This is the top and sides of a mower's cutting deck. Take the middle of its top face as datum. The blade sweeps a 991 mm circle centred 33 mm forward, its lower edge 66 mm down. A 76 mm bearing housing passes through there on four M8 bolts at 48 mm radius. An engine unit of about 50 kg bolts on with six M8 at x ±173 and y −236, −6 and 109 mm. Two 40 x 20 mm steel tubes, welded beneath the plate from side to side at y −152 and 248 mm, carry the weight to the lugs, and two more join them at x ±70 mm. Rubber flaps close the front and rear and can fold inward 69 mm at blade height. The deck hangs between walls 1,044 mm apart, with 12 mm needed on each side for lugs and glides. It must stop stones from the blade. Output is 600 a year, without dedicated press tools.

One sheet of 2.66 mm S235, laser cut and folded down at both sides, gives top and side guards without a seam.

- **Width:** 1,016 mm outside. That leaves 14 mm to each wall for lugs and glides, and nearly 10 mm from blade tip to side.
- **Sides:** 78 mm deep, so they end 12 mm below the blade's edge.
- **Length:** 1,206 mm at the middle. The front edge is 74 mm ahead of the blade, more than the flaps' 69 mm.

The ends are bowed on a 1,110 mm radius, because only the middle needs that length; the corners sit 120 mm further in. Front and rear are alike, so one flap design serves both. The six engine holes are 10.5 mm pilots for weld nuts, which lets the bolts go in from above. The deck is powder coated with the nuts masked.

The part in CadQuery (millimetres):

```python
"""Deck plate."""

from math import sqrt
import cadquery as cq

GA12 = 2.66
BEND_R = {GA12: 3.2}
CLEAR = {8: 9}  # clearance holes, ISO 273
DECK_HALF = 508
DECK_Y = 541
DECK_L = 1206
BOW_R = 1110
DECK_SIDE = 78
ROTOR_Y = 574
HOUSING_D = 76
HOUSING_BOLT_R = 48
PEDESTAL_HALF = 155
PEDESTAL_FOOT = 30
PEDESTAL_BOLT_Y = (305, 535, 650)
SIDES = (1, -1)  # right, left

PEDESTAL_BOLTS = [(s * (PEDESTAL_HALF + PEDESTAL_FOOT * 0.6), y) for s in SIDES for y in PEDESTAL_BOLT_Y]


def make_deck_plate():
    flat = DECK_HALF - GA12 - BEND_R[GA12]
    side = DECK_L / 2 - BOW_R + sqrt(BOW_R ** 2 - flat ** 2)
    inside = (
        cq.Workplane("XY", origin=(0, 0, -GA12))
        .box(2 * (DECK_HALF - GA12), 2 * side + 20, DECK_SIDE + 10, centered=(True, True, False))
        .translate((0, 0, -DECK_SIDE - 10))
        .edges("|Y and >Z")
        .fillet(BEND_R[GA12])
    )
    deck = (
        cq.Workplane("XY", origin=(0, 0, -DECK_SIDE))
        .box(2 * DECK_HALF, 2 * side, DECK_SIDE, centered=(True, True, False))
        .edges("|Y and >Z")
        .fillet(BEND_R[GA12] + GA12)
        .cut(inside)
    )
    bowed = (
        cq.Workplane("XY")
        .moveTo(-flat, -side)
        .threePointArc((0, -DECK_L / 2), (flat, -side))
        .lineTo(flat, side)
        .threePointArc((0, DECK_L / 2), (-flat, side))
        .close()
        .extrude(-GA12)
    )
    housing_hole = (
        cq.Workplane("XY", origin=(0, ROTOR_Y - DECK_Y, 0))
        .circle(HOUSING_D / 2 + 0.25)
        .extrude(-GA12)
    )
    housing_bolts = (
        cq.Workplane("XY", origin=(0, ROTOR_Y - DECK_Y, 0))
        .polarArray(HOUSING_BOLT_R, 45, 360, 4)
        .circle(CLEAR[8] / 2)
        .extrude(-GA12)
    )
    pedestal_bolts = (
        cq.Workplane("XY", origin=(0, -DECK_Y, 0))
        .pushPoints(PEDESTAL_BOLTS)
        .circle(WELD_PILOT[0] / 2)
        .extrude(-GA12)
    )
    return deck.union(bowed).cut(housing_hole).cut(housing_bolts).cut(pedestal_bolts)


WELD_PILOT = (10.5, 0.9)

result = make_deck_plate()
```
